A height-adjustable forearm crutch needs its lower shaft, the part between the upper tube and the rubber tip.

- Datum: the handgrip's axis. The upper tube ends 555 mm below it, with a clear bore of 18.4 mm for its whole 510 mm.
- The upper tube has eleven cross holes of 6.2 mm at 25 mm pitch, the lowest 45 mm above its end. They run sideways, square to the handgrip.
- A spring clip pushes a 6 mm pin through both tubes.
- The rubber tip, bought to suit, takes 50 mm of shaft and seats its end 22 mm above the floor.
- Crutch length, grip axis to floor: at least 700 to 950 mm, in steps of 25 mm.
- Load: 1,000 N along the line from the tip to the hand, which is 84 mm in front of the shaft.
- Indoor floors, damp, knocks; 200 a year.

A stock 6061-T6 tube of 18 × 2 mm slides in the 18.4 mm bore with 0.2 mm a side, so it only needs sawing, drilling and anodising.

It is 473 mm long, with three cross holes of 6.2 mm at 35, 60 and 85 mm from the top. Together with the upper tube's eleven they give thirteen lengths, from 670 to 970 mm. At the longest, 80 mm still overlap.

That setting is also the worst for bending. Where the tube leaves the upper one, 415 mm above the floor, the load passes 36 mm in front of it. 36 N m over 363 mm³ is 99 MPa, and compression adds 10; the alloy yields at about 240.

The holes run sideways and so lie on the neutral line of this bending, where they cost little strength. The pin bears on two walls of 2 mm: 1,000 N over 24 mm² is 42 MPa.

The model, in FreeCAD:

```python
"""Lower tube."""

import FreeCAD as App
import Part
from FreeCAD import Vector

LOWER_TUBE, LOWER_TUBE_Z = (18, 2), (-898, -425)
HEIGHT_PIN_Z, HEIGHT_PITCH, HEIGHT_HOLE_D = -510, 25, 6.2
LOWER_HOLES = [HEIGHT_PIN_Z + k * HEIGHT_PITCH for k in range(3)]


def sleeve(d, bore, z0, z1):
    outer = Part.makeCylinder(d / 2, z1 - z0, Vector(0, 0, z0))
    inner = Part.makeCylinder(bore / 2, z1 - z0, Vector(0, 0, z0))
    return outer.cut(inner)


def tube(size, z0, z1):
    return sleeve(size[0], size[0] - 2 * size[1], z0, z1)


holes = [Part.makeCylinder(HEIGHT_HOLE_D / 2, 40, Vector(-20, 0, z), Vector(1, 0, 0)) for z in LOWER_HOLES]

result = tube(LOWER_TUBE, *LOWER_TUBE_Z).cut(holes)
Part.show(result)
```
